A vacuum chamber for sputtering gets a round window at its front, and this part is the passage between chamber wall and window flange. It is welded to both.

Distances count from the chamber's upright axis along the window's horizontal axis, which meets it. The wall is a cylinder, Ø320 outside and Ø315 inside, with a hole of nominally Ø108.3, milled 0.3 over the passage's outside as measured. Nothing may stand out into the chamber. The flange has a Ø108.6 socket whose bottom lies at 184.

A shutter flap hangs in the passage. Its outline lies within Ø96 and it is 86 wide. It swings inward about a horizontal shaft at 165, 22 above the window's axis. The shaft comes from the left in a Ø12 tube, which is welded in here. A sheet baffle is also welded inside, above the view.

Outside is air, inside 1.3e-6 mbar, with baking at 120 °C. One a machine, 40 a year.

The passage joins a round socket to a round hole in a curved wall, so it is a piece of tube with one square end and one end cut to the chamber's curve.

The tube is 108 mm outside with a 2.5 mm wall. That matches the chamber's wall, so both edges melt alike in the weld. The bore of 103 mm leaves 3.5 mm round the flap's outline. At the shaft's height it is still 93 mm wide, so the 86 mm flap can swing open. Air loads the wall with only 0.101 x 54 / 2.5 = 2.2 MPa.

The inner end follows the Ø315 bore, so it finishes flush with the wall inside. The tube is therefore 26.5 mm long at top and bottom and 36 mm at the sides. A Ø12.1 hole in the left side takes the shaft's tube, with about 9 mm of metal left to the curved end.

It is stock 304 tube, sawn, with the curve and the hole milled. Stock can be 0.5% over size, which is 108.5 mm, so it is measured before the chamber's hole is milled. It welds well and is electropolished for the vacuum.

CAD program (build123d, mm):

```python
"""Window tube. Its square end is z = 0, 184 from the chamber's axis; z points out of the chamber, y up."""

from build123d import *

CF = {16: (34, 7.5, 6, 4, 4.4, 27, 21.4, 18.3), 40: (70, 12.7, 6, 6, 6.7, 58.7, 48.3, 41.9), 100: (152, 20, 16, 8, 8.4, 130.3, 120.6, 115.3)}
SOCKET, SLIP = 4, 0.1  # depth of the flange's weld socket, and the play of the hole round the shaft's tube
SHELL_D = 320
WALL = 2.5
SHELL_BORE = SHELL_D - 2 * WALL
WINDOW_FACE = 200
WINDOW_TUBE = 108
FLAP_Y = 165
FLAP_RISE = 22
FLAP_TUBE = 12
WINDOW_REACH = WINDOW_FACE - CF[100][1] + SOCKET
UP = (0, 0, 1)
RIGHT = (1, 0, 0)
BACK = (0, 1, 0)
CUT = Mode.SUBTRACT
ON_FLOOR = (Align.CENTER, Align.CENTER, Align.MIN)


def at(point, z=UP, x=None):
    """A place: its origin, the way of its z and, if it matters, of its x."""
    return Plane(origin=point, z_dir=z, x_dir=x or (BACK if abs(Vector(z).normalized().X) > 0.999 else RIGHT if abs(Vector(z).X) < 1e-6 else None)).location


def rod(d, start, end, mode=Mode.ADD):
    way = Vector(end) - Vector(start)
    with Locations(at(start, way)):
        Cylinder(d / 2, way.length, align=ON_FLOOR, mode=mode)


def disc(d, z0, z1, mode=Mode.ADD):
    rod(d, (0, 0, min(z0, z1)), (0, 0, max(z0, z1)), mode)


def bore(d, z0, z1):
    disc(d, z0, z1, CUT)


def coped_tube(d, reach, saddle):
    """A port tube from z = 0 down to the inside of a cylinder whose axis runs along y, reach below."""
    with BuildPart() as port:
        disc(d, -reach, 0)
        bore(d - 2 * WALL, -reach, 0)
        rod(saddle, (0, -d, -reach), (0, d, -reach), CUT)
    return port.part


with BuildPart() as port:
    add(coped_tube(WINDOW_TUBE, WINDOW_REACH, SHELL_BORE))
    rod(FLAP_TUBE + SLIP, (0, FLAP_RISE, FLAP_Y - WINDOW_REACH), (-WINDOW_TUBE, FLAP_RISE, FLAP_Y - WINDOW_REACH), CUT)

result = port.part
```
